A wiring box on the back of a foundry machine has its front and two sides already: 1.2 mm steel, 270 wide, 128 deep and 183 high, standing on a deck. Top and back are still open.

- Close both. Below, the back must meet a 1.2 mm wall that ends level with the deck, outer faces flush.
- Leave an opening in the back for wiring. A terminal rail, 226 long, goes in through it.
- The opening gets a flat lid, 268 x 176, centred 91 above the deck, on a foam gasket. Eight M5 screws hold it, at the corners and mid-sides of 250 x 158. They should stop on 4 mm spacers, so that the foam isn't crushed.
- Oil mist and hose water must stay out.
- 200 a year.

Water gets in at joints, so I make top and back one sheet with a bend between, and weld it all round to the walls, deck side included. The lid is then the only part that opens. DC01, 1.2 mm like its neighbours, welds without burning through one side, and is painted after welding.

The sheet is 270 wide. Its top is 129 deep and its back comes down 184 to the deck, flush with the wall below.

The window is 232 x 140 with 5 mm corners. That passes the 226 mm rail and leaves 18 mm under the lid on every side for the gasket. The eight holes, 7.1 mm for clinched standoffs, lie in the middle of that band, with about 5 mm of steel to the window. The standoffs are threaded right through, so under plain screw heads hose water can creep along the threads into the box, past the gasket. I therefore put an M5 sealing washer, steel with a bonded rubber ring, under each of the eight heads. It is 1 mm thick; with 2 of lid and 4 of standoff that makes 7, so M5 x 10 screws still fill the thread. The top's two front corners are rounded to 2.4 mm.

The part in CadQuery (millimetres):

```python
"""Terminal box roof. Roof and back in one sheet, seam-welded all round, so that the box opens only by the window in its back.

Drawn where it stands on the machine: X to the right as seen from the front, Y back, Z up. The deck's top is at Z = 661, the back's inner face at Y = 500."""

import cadquery as cq

DEPTH = 500
SHEET = 1.2
DECK = 661
BOX_X = (1, 271)
BOX_Y = 372
BOX_TOP = 845
LID = (268, 176)
LID_Z = 752
LID_LAP = 18
STANDOFF = (7.1, 4)

BOX_MIDDLE = sum(BOX_X) / 2
# from the middle of the lid
LID_HOLES = [(i * (LID[0] - LID_LAP) / 2, j * (LID[1] - LID_LAP) / 2) for i in (-1, 0, 1) for j in (-1, 0, 1) if i or j]
LID_WINDOW = (LID[0] - 2 * LID_LAP, LID[1] - 2 * LID_LAP, 5)

# The section of the bent sheet, to an inner radius of its thickness.
roof = (
    cq.Workplane("YZ", origin=(BOX_X[0], 0, 0))
    .moveTo(BOX_Y, BOX_TOP)
    .lineTo(DEPTH - SHEET, BOX_TOP)
    .tangentArcPoint((DEPTH + SHEET, BOX_TOP - 2 * SHEET), relative=False)
    .lineTo(DEPTH + SHEET, DECK)
    .lineTo(DEPTH, DECK)
    .lineTo(DEPTH, BOX_TOP - 2 * SHEET)
    .tangentArcPoint((DEPTH - SHEET, BOX_TOP - SHEET), relative=False)
    .lineTo(BOX_Y, BOX_TOP - SHEET)
    .close()
    .extrude(BOX_X[1] - BOX_X[0])
    .edges("|Z")
    .edges("<Y")
    .fillet(2 * SHEET)
)

window = cq.Sketch().rect(LID_WINDOW[0], LID_WINDOW[1]).vertices().fillet(LID_WINDOW[2])
roof = (
    roof.copyWorkplane(cq.Workplane("XZ", origin=(BOX_MIDDLE, DEPTH, LID_Z)))
    .placeSketch(window)
    .cutBlind(-SHEET)
    .pushPoints(LID_HOLES)
    .circle(STANDOFF[0] / 2)
    .cutBlind(-SHEET)
)

result = roof
```
